This part houses the small converter that powers a drone's scanner, and hangs from a port under the nose, where it is fitted by hand with a quarter turn. Depths count down from its mouth: the port's spigot, 34.9 mm across, enters 11.8 mm and has 2 mm pins that reach 18.5 mm from the axis at 0, 125 and 250°, 3.5 mm deep, and a sprung 3.5 mm latch pin at 90°, 8 mm deep, while a foam ring presses on the mouth; the converter, 33 mm across and 20 mm high, has M2 threads in its base on a 14.5 mm radius at 55, 175 and 295°, and carries a 12 mm high contact plate that must end level with the mouth; a 6.9 mm cable socket sits at 0°, 23 mm deep. The converter passes 40 W and has to shed its losses in 50 °C air; 2,000 a year.

The converter's heat has to leave through the housing, so the can is aluminium, with the converter screwed flat on its 2 mm floor. It is round, and 2,000 a year are quickly bored from 6061 bar.

Floor, converter and contact plate add up to 34 mm of height. The bore is 35 mm and the outside 40.

Three 3 mm notches in the lip let the pins in. From each a groove, 2.5 mm high, runs a quarter turn and ends as a stop. The grooves leave 1.1 mm of wall, and 0.65 mm where one passes the latch hole's countersink, enough for so light a can. They are milled from inside, so the outside stays closed. The uneven spacing allows one position only, which the contacts need.

The latch pin springs into a 3.8 mm hole, countersunk to 6.5 mm. To free the can, the pin has to go back through the 2.5 mm wall. A fingertip can't press it so far, as the countersink is only 1.35 mm deep; the tip of a pen can.

CAD program (CadQuery, mm):

```python
"""Converter can, upright about the z axis. Its mouth is at z = 217, and depths count down from there."""

import math
import cadquery as cq

CLEAR = {2: 2.4, 2.5: 2.9, 3: 3.4, 4: 4.5}  # clearance holes
SUNK = 2.24  # head of an ISO 10642 screw, in diameters


def sin(degrees):
    return math.sin(math.radians(degrees))


def cos(degrees):
    return math.cos(math.radians(degrees))


def around(radius, count, start=0):
    return [(radius * cos(start + 360 * k / count), radius * sin(start + 360 * k / count)) for k in range(count)]


def arc_slot(plane, radius, start, end, width, height):
    """A round-ended slot, its middle running along an arc between two angles."""

    def at(r, angle, ahead=0.0):
        return (r * cos(angle) - ahead * sin(angle), r * sin(angle) + ahead * cos(angle))

    half, middle = width / 2, (start + end) / 2
    return (
        plane.moveTo(*at(radius + half, start))
        .threePointArc(at(radius + half, middle), at(radius + half, end))
        .threePointArc(at(radius, end, half), at(radius - half, end))
        .threePointArc(at(radius - half, middle), at(radius - half, start))
        .threePointArc(at(radius, start, -half), at(radius + half, start))
        .close()
        .extrude(height)
    )


CAN_BORE = 35
CAN_D = 40
CAN_TOP = 217
CAN_END = 183
CAN_WAY_Z = 194
BAYONET_ANGLES = (0, 125, 250)
BAYONET_TURN = 90
GROOVE_CUTTER = 6
GROOVE_WIDE = 2.5
LATCH_D = 3.5
BAYONET_Z = CAN_TOP - 3.5
BAYONET_PIN = 2
BAYONET_GROOVE = 18.9
NOTCH_D = 3
CLICK_Z = CAN_TOP - 8
CAN_FLOOR, GROOVE_Z, GROOVE_R = CAN_END + 2, BAYONET_Z + BAYONET_PIN / 2 + 0.03 - GROOVE_WIDE, BAYONET_GROOVE - GROOVE_CUTTER / 2
CAN_GROOVES = [(a + 2, a + BAYONET_TURN - 2) for a in BAYONET_ANGLES]  # the cutter's middle runs between these angles
CAN_PROFILE = [(0, CAN_END), (CAN_D / 2 - 0.6, CAN_END), (CAN_D / 2, CAN_END + 0.6), (CAN_D / 2, CAN_TOP - 0.5), (CAN_D / 2 - 0.5, CAN_TOP), (CAN_BORE / 2 + 0.6, CAN_TOP), (CAN_BORE / 2, CAN_TOP - 0.6),
               (CAN_BORE / 2, CAN_FLOOR), (0, CAN_FLOOR)]
CAN_NOTCHES = [around(CAN_BORE / 2, 1, a + BAYONET_TURN)[0] for a in BAYONET_ANGLES]
CONVERTER_SCREWS = around(14.5, 3, 55)
OUTSIDE = 1  # the drills for the side holes start this far off the wall

can = cq.Workplane("XZ").polyline(CAN_PROFILE).close().revolve(360, (0, 0), (0, 1))

for start, end in CAN_GROOVES:
    can = can.cut(arc_slot(cq.Workplane("XY", origin=(0, 0, GROOVE_Z)), GROOVE_R, start, end, GROOVE_CUTTER, GROOVE_WIDE))

notches = (
    cq.Workplane("XY", origin=(0, 0, CAN_TOP))
    .pushPoints(CAN_NOTCHES)
    .circle(NOTCH_D / 2)
    .extrude(BAYONET_Z - CAN_TOP)
)
can = can.cut(notches)

# way through the side wall
can = (
    can.copyWorkplane(cq.Workplane("YZ", origin=(CAN_D / 2 + OUTSIDE, 0, CAN_WAY_Z)))
    .pushPoints([(0, 0)])
    .hole(7, 4.5 + OUTSIDE)
)

# latch hole, countersunk to 6.5 at the wall
can = (
    can.copyWorkplane(cq.Workplane("ZX", origin=(0, CAN_D / 2 + OUTSIDE, CLICK_Z)))
    .pushPoints([(0, 0)])
    .cskHole(LATCH_D + 0.3, 6.5 + 2 * OUTSIDE, 90, 3 + OUTSIDE)
)

# screw holes, sunk from below; y is reversed on the downward plane
underside = cq.Plane(origin=(0, 0, CAN_END), xDir=(1, 0, 0), normal=(0, 0, -1))
can = (
    can.copyWorkplane(cq.Workplane(underside))
    .pushPoints([(x, -y) for x, y in CONVERTER_SCREWS])
    .cskHole(CLEAR[2], round(SUNK * 2 + 0.05, 2), 90, 2.5)
)

result = can
```
